In the taping machine's loader an arm tips tubes by 35°, over a hundred times an hour. Its hub turns on an 8 mm shaft under a table, with a bearing at each side of the hub. I need the holder for such a bearing, 120 a year.

Datum is the shaft's axis and the hub's side face. The table's underside is 15 mm above the axis. M4 screws come down through it 11.5 mm either side of the axis and 8 mm out from the hub, and reach 8 mm below the table. The bearing is 8 x 16 x 5 with a flange of 18 x 1.1. A 1 mm spacer keeps its inner ring off the hub, and the shaft ends 7 mm out. The hub must not wander sideways. An air cylinder pushes the arm with 100 N; count on 60 N at each bearing, in any direction across the shaft.

The holder hangs from the table and has to keep the bearing square, and the hub in place sideways. I mill it from 6061 as a block 32 wide, 29 high and 12 thick, and leave it bare: an anodised film of 0.01 mm would narrow the bore by up to 0.01 mm and double the bearing's press.

The bore goes straight through at 15.99 mm, a light press on the 16 mm ring. The flange sits in a recess of 19 x 1.1 on the hub's side. If the hub pushes sideways, the flange bears on the block, so the bore needs no shoulder. The block's face is flush with the flange, 1 mm from the hub.

The 12 mm thickness is more than the bearing needs, but it leaves at least 3 mm of metal before and behind the M4 threads in the top. These are 9 mm deep for 8 mm of screw.

A sideways load of 60 N acts 15 mm below the table and tips the block over screws 23 mm apart: 60 x 15 / 23 = 39 N, little for M4. A pull straight down loads them more. It acts at the bearing's middle, 9.5 mm from the block's outer edge, and the screws stand 5 mm from that edge: 60 x 9.5 / 5 = 114 N, or 57 N a screw, still little. The bore has 8 mm of wall at each side.

The model, in build123d:

```python
"""Pivot block."""

import math
from functools import cache
from build123d import *

UP = (0, 0, 1)
DOWN = (0, 0, -1)
BACK = (0, 1, 0)
RIGHT = (1, 0, 0)
PITCH = {2: 0.4, 3: 0.5, 4: 0.7, 5: 0.8, 6: 1, 8: 1.25, 10: 1.5, 12: 1.75, 16: 2}  # ISO 261 coarse
BEARINGS = {688: (8, 16, 5, 10.6), 6003: (17, 35, 10, 22.8), 6804: (20, 32, 7, 23.8)}  # bore, outside, width, inner ring
SEAT_GRIP = 0.01
SEAT_688 = BEARINGS[688][1] - SEAT_GRIP
FLANGE_688_T = 1.1
FLANGE_RECESS = 19


def grid(xs, ys, zs):
    """Every point of the given coordinates; each is a number or several."""
    xs, ys, zs = [v if isinstance(v, (tuple, list)) else (v,) for v in (xs, ys, zs)]
    return [(x, y, z) for x in xs for y in ys for z in zs]


def span(width, middle=0):
    return middle - width / 2, middle + width / 2


TABLE_T = 15
TILT_PIVOT = (-25, 0, -30)
LOW = (Align.CENTER, Align.CENTER, Align.MIN)
CUT = Mode.SUBTRACT


def at(point, way=UP, across=None):
    """A place whose z points along way and whose x points along across."""
    return Location(Plane(point, x_dir=across or (BACK if way[0] else RIGHT), z_dir=way))


def section_plane(along, level):
    return {"x": Plane.YZ.offset(level), "y": Plane.XZ.offset(-level), "z": Plane.XY.offset(level)}[along]


def push(sketch, along, ends, mode):
    extrude(sketch, amount=abs(ends[1] - ends[0]), dir={"x": RIGHT, "y": BACK, "z": UP}[along], mode=mode)


def prism(along, ends, corners, mode=Mode.ADD):
    """An outline in the other two axes, extruded between ends; a corner's third number is its radius."""
    with BuildSketch(section_plane(along, min(ends))) as outline:
        with BuildLine():
            Polyline(*[c[:2] for c in corners], close=True)
        make_face()
        for u, v, r in [c for c in corners if len(c) == 3]:
            fillet(outline.vertices().sort_by_distance((u, v, 0))[0], r)
    push(outline.sketch, along, ends, mode)


def boss(d, way, length, *starts, mode=Mode.ADD):
    with Locations(*[at(start, way) for start in starts]):
        Cylinder(d / 2, length, align=LOW, mode=mode)


def bore(d, way, length, *starts):
    boss(d, way, length, *starts, mode=CUT)


def tapped(d, way, depth, *mouths):
    bore(d, way, depth, *mouths)
    bore(round(d - PITCH[d], 1), way, depth + math.ceil(3 * PITCH[d]), *mouths)


@cache
def make_pivot_block():
    """About the shaft's axis; y = 0 is the block's face toward the hub, 1 mm out from the hub's side, and y runs away from the hub."""
    top = -TABLE_T - TILT_PIVOT[2]
    with BuildPart() as part:
        prism("y", (0, 12), [(-16, top), (-16, -14, 8), (16, -14, 8), (16, top)])
        bore(SEAT_688, BACK, 12, (0, 0, 0))
        bore(FLANGE_RECESS, BACK, FLANGE_688_T, (0, 0, 0))
        tapped(4, DOWN, 9, *grid(span(23), 7, top))
    return part.part


result = make_pivot_block()
```
